- Cushions a forearm, shin or heel where it pushes a lever of an exercise bench.
- Fits over a round steel tube, 25.4 mm across and powder coated, that stands 120 mm out from the side of a lever. The tube's end is closed by a plug no wider than the tube. Two of the tubes are not welded: they pass loose through the leg lever, with a roller pushed on at each side, and only these four rollers keep them from sliding out.
- It must stay on by itself and should cover the whole length of tube.
- Overall diameter up to 80 mm.
- Load: up to 340 N from one limb, which should stay centred and not slide off the end.
- Bare skin, sweat and daily use.
- It is pushed on by hand, some of them by the buyer.
- Six per bench, 120,000 a year.

Bare skin and 340 N ask for a thick, soft sleeve, so the roller is moulded in foam round a mandrel that forms the bore.

The bore is 23 mm for a 25.4 mm tube. Stretched by 2.4 mm, the foam grips the tube without glue or an end cap, and it can still be pushed on by hand. On the leg lever this grip also holds the loose tubes in place, so the force that pulls a roller off should be measured on samples, dry and wet with sweat, before the grade of foam is settled. It is 120 mm long and covers all of the exposed tube.

The outside is 68 mm across at the ends and narrows to 58 mm in the middle. The waist centres the limb, and the fuller ends keep it from sliding off. Even at the waist there are about 16 mm of foam over the steel. The end rims are rounded 6 mm, so that they don't mark the skin.

The part in CadQuery (millimetres):

```python
"""Roller."""

import cadquery as cq

INCH = 25.4
PIPE = INCH  # outside diameter of the steel tube that the roller fits over
ROLLER, ROLLER_D, ROLLER_WAIST, ROLLER_EDGE, ROLLER_STRETCH = 120, 68, 58, 6, 2.4

bore, full, waist = (PIPE - ROLLER_STRETCH) / 2, ROLLER_D / 2, ROLLER_WAIST / 2
a, b = ROLLER / 8, ROLLER * 7 / 8

profile = (
    cq.Workplane("XZ")
    .moveTo(full, a)
    .spline([(waist, ROLLER / 2), (full, b)], tangents=[(0, 1), (0, 1)], includeCurrent=True)
    .lineTo(full, ROLLER - ROLLER_EDGE)
    .tangentArcPoint((-ROLLER_EDGE, ROLLER_EDGE))
    .lineTo(bore, ROLLER)
    .lineTo(bore, 0)
    .lineTo(full - ROLLER_EDGE, 0)
    .tangentArcPoint((ROLLER_EDGE, ROLLER_EDGE))
    .close()
)
roller = profile.revolve(360, (0, 0, 0), (0, 1, 0))

result = roller
```
